Design the fixed block on which a robot's rocking wheel carrier turns. Datum: the plate's underside, midway between its two screw holes.

Interfaces:
- Steel plate above, 5 mm thick: two M5 clearance holes 60 mm apart. In the same line, 84 mm apart, are a reamed hole for a 4 mm dowel and a wider 4.3 mm one.
- Carrier: two 5 mm cheeks facing each other, the outer 55.25 mm and the inner 56.75 mm from the datum. The pivot axis is level, square to them, 60 mm below the plate.
- Each cheek has a bush with a 1 mm flange toward the block, running on an 8 mm shoulder screw with 11 mm of M6 thread. The outer screw's shoulder is 8 mm long, with a 1.5 mm thrust washer under its head; the inner one's is 10 mm long, with no washer.

Needs:
- The outer cheek locates the carrier closely; the inner one must float.
- Loads at the pivot: 220 N upward, 67 N fore and aft.
- The same block fits the right and left carriers. Yearly need: 100.

Both pivots belong in one piece, because then only one part has to be located on the plate. I saw it from flat aluminium bar, 20 x 70 mm in section, and mill both ends square to a length of 108 mm, since the screws' shoulders seat on them.

That length puts each end 54 mm from the middle. The outer bush flange then has 0.25 mm to the block, and its cheek as much to the thrust washer. The inner flange has 1.75 mm to the block, and its cheek 2.25 mm to the screw's head, which is the float asked for.

The M6 threads lie 60 mm down, with 10 mm of bar below their axis. They are 13 mm deep for the screws' 11. The fore-and-aft load rocks the block with 67 x 0.060 = 4 N m. Over half the 20 mm thickness this is 400 N, shared by two M5 screws.

Dowels are pressed 8 mm into the top and stand out 4. Holes and ends are symmetrical, so the block serves either side.

The model, in CadQuery:

```python
"""Pivot block. Its top face lies on z = 0; both ends are alike, so it serves either side."""

import math
import cadquery as cq

LEAD_IN = 0.5
TAP_DRILL, TAP_RUN = {3: 2.5, 4: 3.3, 5: 4.2, 6: 5}, 3  # core holes, and how far they run past a blind thread
HEM_Z = 112
PLATE_T = 5
PIVOT_Z = 47
BLOCK_SIZE, BLOCK_SCREWS, BLOCK_DOWELS, BLOCK_GRIP = (20, 108, 70), 60, 84, 0.02  # one dowelled block carries both pivots
DOWEL_D = 4
DOWEL_LENGTH = 12
DOWEL_OUT = 4
PLATE_Z = HEM_Z - PLATE_T


def polar(r, degrees):
    return r * math.cos(math.radians(degrees)), r * math.sin(math.radians(degrees))


def ring(r, count, first=0):
    """Evenly spaced places on a circle."""
    return [polar(r, first + 360 * k / count) for k in range(count)]


BLOCK_TAPS, BLOCK_PINS = ring(BLOCK_SCREWS / 2, 2, 90), ring(BLOCK_DOWELS / 2, 2, 90)
BLOCK_TAP = 13

block = (
    cq.Workplane("XY")
    .box(*BLOCK_SIZE, centered=(True, True, False))
    .translate((0, 0, -BLOCK_SIZE[2]))
    .pushPoints(BLOCK_TAPS)
    .hole(5, BLOCK_TAP)
    .pushPoints(BLOCK_TAPS)
    .hole(TAP_DRILL[5], BLOCK_TAP + TAP_RUN)
    .pushPoints(BLOCK_PINS)
    .hole(DOWEL_D - BLOCK_GRIP, DOWEL_LENGTH - DOWEL_OUT)
    .pushPoints(BLOCK_PINS)
    .hole(DOWEL_D - 0.2, DOWEL_LENGTH - DOWEL_OUT + LEAD_IN)
)
for end in ("<Y", ">Y"):
    block = (
        block.faces(end)
        .workplane(origin=(0, 0, PIVOT_Z - PLATE_Z))
        .pushPoints([(0, 0)])
        .hole(6, BLOCK_TAP)
        .pushPoints([(0, 0)])
        .hole(TAP_DRILL[6], BLOCK_TAP + TAP_RUN)
    )

result = block
```
